Each flank of a drink serving robot arm's turret has a flat rim to be closed against spills, and one shape should fit left and right. The rim has a round end of radius 60 about the shoulder axis and one of radius 50 about a motor axis 122.5 mm away, joined by hollow arcs of radius 90, with M4 threads at ±55 beside the shoulder axis and at ±44.5, 124.5 mm from it; above the rim stand a pulley's end screw, 17 mm high on the shoulder axis, and a 14 mm motor shaft, 12 mm high, with a 46 mm pulley round it, 10.5 mm high. A round trim cap of 55 mm goes on over the shoulder axis with an M3 screw from inside, 2 mm foam seals the rim, and 120 are needed a year.

The outline is symmetrical about the line through both axes, so one cover serves both flanks. It is printed in PA12 powder with 2 mm walls and painted, since 120 a year do not carry a mould.

The body is 13.5 high, which leaves 11.5 inside. That is too low for the 12 mm motor shaft, so a hollow rib 6 mm high runs along the middle and gives it about 4 mm of air. Over the shoulder a cone rises to 28.5. It seats the trim cap 2 mm deep, and its M3 head still clears the pulley's screw by about 3 mm.

The rim is rebated 1.35 for the foam. The four screw seats lie 4 mm above the turret's rim, which leaves 2.65 of plastic over the foam, and have 6 mm holes for steel sleeves 4 mm long, because plastic under a screw head creeps and the foam would go slack. The wells round the heads run out to the rim as notches.

The model, in build123d:

```python
"""Turret cover."""

import math
from build123d import *

SPAN = {"J1": 80, "J2": 122.5, "J3": 151.5, "J4": 52.3, "J5": 151.5, "J6": 106.5}  # pulley centres
SKIN = 2  # wall of the covers
GASKET_GAP = 1.35
LAND, LIP = 4.5, 1.2  # rim of a cover, and the part of it that bears on the casting
COVER_H, COVER_BEVEL, COVER_SEAT = 13.5, 9, 4
RIB_H, RIB_FOOT, RIB_TOP = 6, 32, 14
GROOVE_W, GROOVE_H = 4, 1
BOSS_H = 28.5
WELLS, NOTCH = {3: 6.7, 4: 11}, 20  # round the heads of the cover screws; at a rim they run out as notches
LIMITERS = {3: 4.5, 4: 6}  # steel sleeves through cover and gasket, which carry the heads on the casting
TRIMS = {"shoulder": (55, 30), "arm": (49, 27), "forearm": (38, 24)}  # ring and button diameters
TRIM_SINK = 2
TRIM_FLOOR = 3
CHEEK_R = 60
CHEEK_LOW_R = 50
CHEEK_WAIST_R = 90
CHEEK_SCREWS = [(-SPAN["J2"] - 2, 44.5), (-SPAN["J2"] - 2, -44.5), (0, 55), (0, -55)]
UP = (Align.CENTER, Align.CENTER, Align.MIN)
CLEAR = {2.5: 2.9, 3: 3.4, 4: 4.5, 5: 5.5, 6: 6.6, 8: 9}


def side(z):
    """Parallel to the turret's rim, z above it; sketch (x, y)."""
    return Plane.XY.offset(z)


def polar(r, angle, centre=(0, 0)):
    return centre[0] + r * math.cos(math.radians(angle)), centre[1] + r * math.sin(math.radians(angle))


def mirrored(points):
    return [*points, *[(x, -y) for x, y in reversed(points) if y]]


def outline(points, radius=0, inset=0):
    area = sum(a[0] * b[1] - a[1] * b[0] for a, b in zip(points, [*points[1:], points[0]]))
    with BuildSketch() as s:
        Polygon(*(points if area > 0 else points[::-1]), align=None)
        if inset:
            offset(amount=-inset, kind=Kind.INTERSECTION)
        if radius:
            fillet(s.vertices(), radius)
    return s.sketch


def panel(x0, x1, y0, y1, radius=0):
    return outline([(x0, y0), (x1, y0), (x1, y1), (x0, y1)], radius)


def discs(d, *spots):
    with BuildSketch() as s:
        with Locations(*(spots or [(0, 0)])):
            Circle(d / 2)
    return s.sketch


def bone(x0, r0, x1, r1, waist=0, inset=0):
    """Two round ends joined by hollow arcs of radius waist, or by tangents."""
    r0, r1, span = r0 - inset, r1 - inset, x1 - x0
    if waist:
        a, b = waist + inset + r0, waist + inset + r1
        turn0 = math.degrees(math.acos((a * a + span * span - b * b) / (2 * a * span)))
        turn1 = 180 - math.degrees(math.acos((b * b + span * span - a * a) / (2 * b * span)))
    else:
        turn0 = turn1 = math.degrees(math.acos((r0 - r1) / span))
    p, q, q2, p2 = mirrored([polar(r0, turn0, (x0, 0)), polar(r1, turn1, (x1, 0))])
    with BuildSketch() as s:
        with BuildLine():
            ThreePointArc(p, (x0 - r0, 0), p2)
            ThreePointArc(q2, (x1 + r1, 0), q)
            for start, end in ((p2, q2), (q, p)):
                RadiusArc(start, end, waist + inset) if waist else Line(start, end)
        make_face()
    return s.sketch


def prism(plane, sketch, height, mode=Mode.ADD):
    """Extrudes a sketch from a plane; a negative height goes behind it."""
    return extrude(plane * sketch, abs(height), dir=plane.z_dir * math.copysign(1, height), mode=mode)


def cheek_outline(inset=0):
    return bone(-SPAN["J2"], CHEEK_LOW_R, 0, CHEEK_R, CHEEK_WAIST_R, inset)


def rim_notches(spots, d):
    """Each runs out to the long rim beside it; from a screw on the centre line it would run toward -x."""
    with BuildSketch() as s:
        for x, y in spots:
            SlotCenterPoint(*[(x, y + math.copysign(k * NOTCH, y)) if y else (x - k * NOTCH, 0) for k in (0.5, 1)], d)
    return s.sketch


def screw_wells(plane, holes, wells, seat):
    """Holes for the screws or their sleeves, and wells down to the seats of the heads."""
    prism(plane, holes, seat, Mode.SUBTRACT)
    prism(plane.offset(seat), wells, 50, Mode.SUBTRACT)


def rebate(shape, width=13):
    return shape(LIP) - shape(width)


def rib(x0, x1, z, high, foot, top):
    with BuildPart() as p:
        loft([side(z - 1) * panel(x0, x1, -foot / 2, foot / 2, 3).face(), side(z + high) * panel(x0 + 9, x1 - 9, -top / 2, top / 2, 3).face()], ruled=True)
    return p.part


def bevelled(shape, inset=0):
    with BuildPart() as p:
        prism(Plane.XY, shape(inset), COVER_H - inset)
        chamfer(p.edges().group_by(Axis.Z)[-1], COVER_BEVEL - inset / 2)
        if not inset:
            fillet(p.edges().group_by(Axis.Z)[-1], 3)
    return p.part


def trim_boss(x, foot, top, trim):
    r = TRIMS[trim][0] / 2
    with BuildPart() as p:
        with Locations((x, 0, foot - 1)):
            Cone(r + 9, r + 3.5, top - foot + 1, align=UP)
        fillet(p.edges().sort_by(Axis.Z)[-1], 2.5)
    return p.part


def trim_seat(x, top, trim):
    d = TRIMS[trim][0]
    prism(side(1), discs(d + 3, (x, 0)), top - TRIM_SINK - TRIM_FLOOR - 1, Mode.SUBTRACT)
    prism(side(top), discs(d + 0.6, (x, 0)), -TRIM_SINK, Mode.SUBTRACT)
    prism(side(top), discs(CLEAR[3], (x, 0)), -10, Mode.SUBTRACT)


shape = cheek_outline
screws = CHEEK_SCREWS
boss_x = 0
rib_span = (-160, 0)
groove_span = (-153, -45)
trim = "shoulder"

with BuildPart() as room:
    add(bevelled(shape, SKIN))
    add(rib(rib_span[0] + 3, rib_span[1] - 3, COVER_H - SKIN, RIB_H - GROOVE_H, RIB_FOOT - 4, RIB_TOP - 2))
    prism(Plane.XY, rim_notches(screws, WELLS[4] + 2 * SKIN), 20, Mode.SUBTRACT)
    prism(Plane.XY, shape() - shape(LAND), GASKET_GAP + SKIN, Mode.SUBTRACT)
with BuildPart() as p:
    add(bevelled(shape))
    add(rib(*rib_span, COVER_H, RIB_H, RIB_FOOT, RIB_TOP))
    add(trim_boss(boss_x, COVER_H, BOSS_H, trim))
    add(room.part, mode=Mode.SUBTRACT)
    prism(side(COVER_H + RIB_H), panel(*groove_span, -GROOVE_W / 2, GROOVE_W / 2, 1.5), -GROOVE_H, Mode.SUBTRACT)
    trim_seat(boss_x, BOSS_H, trim)
    prism(Plane.XY, rebate(shape), GASKET_GAP, Mode.SUBTRACT)
    screw_wells(Plane.XY, discs(LIMITERS[4], *screws), rim_notches(screws, WELLS[4]), COVER_SEAT)

result = p.part
```
